This plate is the front of a robot hand's column and holds four servos by their rear faces. Datum: middle of its lower edge, y sideways, z up.

- Output axes (y, z) and the way each case's long end points: (-20, 38) down; (-1.5, 29) to +y; (1.5, 61) to -y; (20, 70) down.
- Each case reaches 27 mm from its axis at the long end, 9 mm at the other, and is 18 mm wide. M1.6 threads lie 11.2 and 24.2 mm along it, 6.6 mm to each side. A 5.6 mm hub and a lamp 4.3 mm off the axis should show.
- Floor and roof, 4 mm thick, meet it at z = 4 and 86: M2.5 screws at y = 0 and ±13.5, tabs 5 mm wide at ±6.75.
- M3 standoffs at (-18.5, 74), (4.5, 44), (18, 15.5).
- Load: 80 N from each servo's rod; another plate steadies the output faces.
- Indoors; 200 a year.

All the interfaces are holes in one plane, so the piece is a 4 mm acrylic plate cut by laser, 58 x 92 mm with 4 mm corners. The width equals the span of the four cases, from y = -29 to 29.

Each servo gets four 1.8 mm holes for M1.6 screws. If one screw took the whole 80 N, it would press on the acrylic with 80 / (1.6 x 4) = 12.5 MPa, which the sheet bears. A 12 mm window round each axis clears the hub and shows the lamp, whose outer edge is 5.5 mm from the axis.

Floor and roof locate in 5.3 x 4.3 mm windows, so their tabs carry the shear and the 2.9 mm screw holes only have to clamp. The standoffs have 3.4 mm holes. There is also a keyhole opening near the top. Nothing is threaded in the acrylic.

CAD program (FreeCAD, mm):

```python
"""Servo plate, drawn flat from the brief's datum: x here is the brief's y, y is its z, and the servos lie against the face at z = 0."""

import FreeCAD as App
import Part
from FreeCAD import Vector
from math import atan2, degrees

T = 4  # black cast acrylic sheet, gauged to 0.15 either way
M3_HOLE = 3.4
M25_HOLE = 2.9
M16_HOLE = 1.8
TAB_PLAY = 0.3
SERVO_SCREWS = [(x, y) for x in (11.2, 24.2) for y in (-6.6, 6.6)]
SERVO_WINDOW = 12
RING_H = 10
FOOT_H = 6
SLOT_W = 3
LONG_POST, SHORT_POST = 30, 10
LOWER_Z = FOOT_H + T + LONG_POST
MIDDLE_Z = LOWER_Z + T + SHORT_POST
UPPER_Z = MIDDLE_Z + T + RING_H
COLUMN_Z = 80
COLUMN_W = 58
COLUMN_H = 92
FLOOR_Z = UPPER_Z + T + SHORT_POST
ROOF_Z = 164
EDGE_SCREWS = (-13.5, 0, 13.5)
EDGE_TABS = (-6.75, 6.75)
EDGE_TAB_W = 5
COLUMN_POSTS = [(-18.5, 74), (4.5, 44), (18, 15.5)]
KEYHOLE = (1, 77)
FINGERS = {  # the plate uses only the fourth entry, the servo's axis (y, z), and the fifth, the way of its long end (x, y, z), both in the brief's axes
    "little": (-1.5, 52, 99, (-20, 38), (0, 0, -1), 101),
    "ring": (-0.5, 65, 104, (-1.5, 29), (0, 1, 0), 123),
    "middle": (0.5, 72, 100, (1.5, 61), (0, -1, 0), 98),
    "index": (1.5, 57, 99, (20, 70), (0, 0, -1), 74),
}


def heading(a, b):
    return degrees(atan2(b[1] - a[1], b[0] - a[0]))


def hole(x, y, diameter):
    return Part.makeCylinder(diameter / 2, T + 2, Vector(x, y, -1))


plate = Part.makeBox(COLUMN_W, COLUMN_H, T, Vector(-COLUMN_W / 2, 0, 0))
plate = plate.makeFillet(4, [e for e in plate.Edges if e.Length < T + 0.01])

cuts = []
for *_, axis, tail, _ in FINGERS.values():
    servo = App.Placement(Vector(*axis, 0), App.Rotation(Vector(0, 0, 1), heading((0, 0), tail[1:])))
    cuts.append(hole(*axis, SERVO_WINDOW))
    for x, y in SERVO_SCREWS:
        p = servo.multVec(Vector(x, y, 0))
        cuts.append(hole(p.x, p.y, M16_HOLE))

# keyhole: the slot runs down from the middle of the round hole
x, y = KEYHOLE
r = SLOT_W / 2
end = y - 2.5 - 7 / 2 + r
left, right = Vector(x - r, end, -1), Vector(x + r, end, -1)
top_left, top_right = Vector(x - r, y, -1), Vector(x + r, y, -1)
slot = Part.Wire([
    Part.Arc(left, Vector(x, end - r, -1), right).toShape(),
    Part.LineSegment(right, top_right).toShape(),
    Part.LineSegment(top_right, top_left).toShape(),
    Part.LineSegment(top_left, left).toShape(),
])
slot = Part.Face(slot).extrude(Vector(0, 0, T + 2))
cuts.append(hole(x, y, 6).fuse(slot).removeSplitter())

for x, y in COLUMN_POSTS:
    cuts.append(hole(x, y, M3_HOLE))

for z in (FLOOR_Z, ROOF_Z):
    row = z + T / 2 - COLUMN_Z
    for y in EDGE_SCREWS:
        cuts.append(hole(y, row, M25_HOLE))
    for y in EDGE_TABS:
        w, h = EDGE_TAB_W + TAB_PLAY, T + TAB_PLAY
        cuts.append(Part.makeBox(w, h, T + 2, Vector(y - w / 2, row - h / 2, -1)))

result = plate.cut(cuts).removeSplitter()
Part.show(result)
```
